A wafer elevator is bolted to the floor of a vacuum process chamber through two legs, one each side of the port. In service it hangs under that floor, legs up. Positions run along the leg from its middle; heights are from the floor towards the elevator.

- Two insulating blocks, 12.7 mm wide and 36 mm long, bear on the leg at 32.1 mm height, centred at ±42 mm.
- M6 bolts pass from the elevator through blocks and leg into the floor at ±53 mm.
- M5 screws come through the blocks at ±31 mm and reach 11.3 mm beyond them.
- An 8 mm guide stud in the floor passes through at +9 mm. It locates the elevator's end plate, not the leg.
- A coupling 110 mm across is centred 69.85 mm to one side, at +9 mm.
- Each leg is pressed with 350 N: half of 509 N air pressure, 98 N elevator (at its 10 kg limit) and 88 N payload. That is the worst case, legs down; legs up, the weights oppose the air pressure.
- The floor reaches 100 °C; the leg is in air.
- One design must serve both sides. 400 a year.

The leg has to be a firm, flat spacer with five holes in line. The load hardly matters: 350 N on some 730 mm² under the two blocks is 0.5 MPa. The fasteners press harder: an M6 at about 6 kN and an M5 at about 4 kN put some 27 MPa on the 365 mm² under each block, and 6061-T6 yields only at about 240 MPa.

I mill it from 6061-T6 flat bar, which is stable at 100 °C, and anodise it with the threads masked. The insulating blocks stop the heat, so the leg need not.

It is 12.7 mm thick, as wide as the blocks. The largest hole, 8.6 mm, still has 2 mm of wall on each side. That hole leaves 0.3 mm round the guide stud, so the leg cannot fight the end plate over position, and its mouth is chamfered to catch the stud's nose. The bolt holes are 7 mm. The M5 threads are 14 mm deep for 11.3 mm of screw.

At 130 mm long it runs 5 mm past the blocks at each end. All holes lie on the centre line, so the same leg fits left and right.

CAD program (OpenSCAD, mm):

```openscad
// Leg, with the chamber's floor at z = 0. The legs are the elevator's only seat there; shims between leg and floor level it.

$fn = 96;

PITCH = 0.8;      // M5
TAP_DRILL = 4.2;  // M5
DEEP_M5 = [5, 14];
EDGE_BREAK = 0.4;
LEAD_IN = 0.6;
LEG_T = 12.7;
LEG_H = 38.1;
LEG_SETBACK = 16;
LEG_EDGE_R = 0.8;
LEG_L = 130;
LEG_SCREW_SPAN = 62;
MOUNT_HOLE_SPAN = 106;
MOUNT_HOLE_D = 7;
PAD_T = 6;
LEG_Y = LEG_SETBACK + LEG_L / 2;
LIFT_Y = 90;  // the guide stud, from the end plate's front edge, as LEG_SETBACK is
GUIDE_LEG_HOLE = 8.6;
eps = 0.01;

// An upright block with rounded corners and chamfered ends.
module block(x, y, z, r, c) {
    hull()
        for (a = [-1, 1], b = [-1, 1])
            translate([a * (x / 2 - r), b * (y / 2 - r), 0]) {
                cylinder(r = r - c, h = z);
                translate([0, 0, c])
                    cylinder(r = r, h = z - 2 * c);
            }
}

// A hole down from the origin.
module drill(d, depth) {
    translate([0, 0, -depth])
        cylinder(d = d, h = depth + eps);
}

// Blind threads, drilled three pitches deeper.
module tap(d, depth) {
    drill(d, depth);
    drill(TAP_DRILL, depth + 3 * PITCH);
}

// A seat up from the origin, with a lead-in at its mouth.
module bore(d, depth) {
    translate([0, 0, -eps]) {
        cylinder(d = d, h = depth + eps);
        cylinder(r1 = d / 2 + LEAD_IN + eps, r2 = d / 2, h = LEAD_IN + eps);
    }
}

module leg() {
    difference() {
        block(LEG_T, LEG_L, LEG_H - PAD_T, LEG_EDGE_R, EDGE_BREAK);

        for (b = [-1, 1]) {
            translate([0, b * LEG_SCREW_SPAN / 2, LEG_H - PAD_T])
                tap(DEEP_M5[0], DEEP_M5[1]);

            // M6 bolts into the chamber's floor
            translate([0, b * MOUNT_HOLE_SPAN / 2, LEG_H])
                drill(MOUNT_HOLE_D, LEG_H + eps);
        }

        // passes the guide stud that stands in the chamber's floor
        translate([0, LIFT_Y - LEG_Y, 0])
            bore(GUIDE_LEG_HOLE, LEG_H);
    }
}

leg();
```
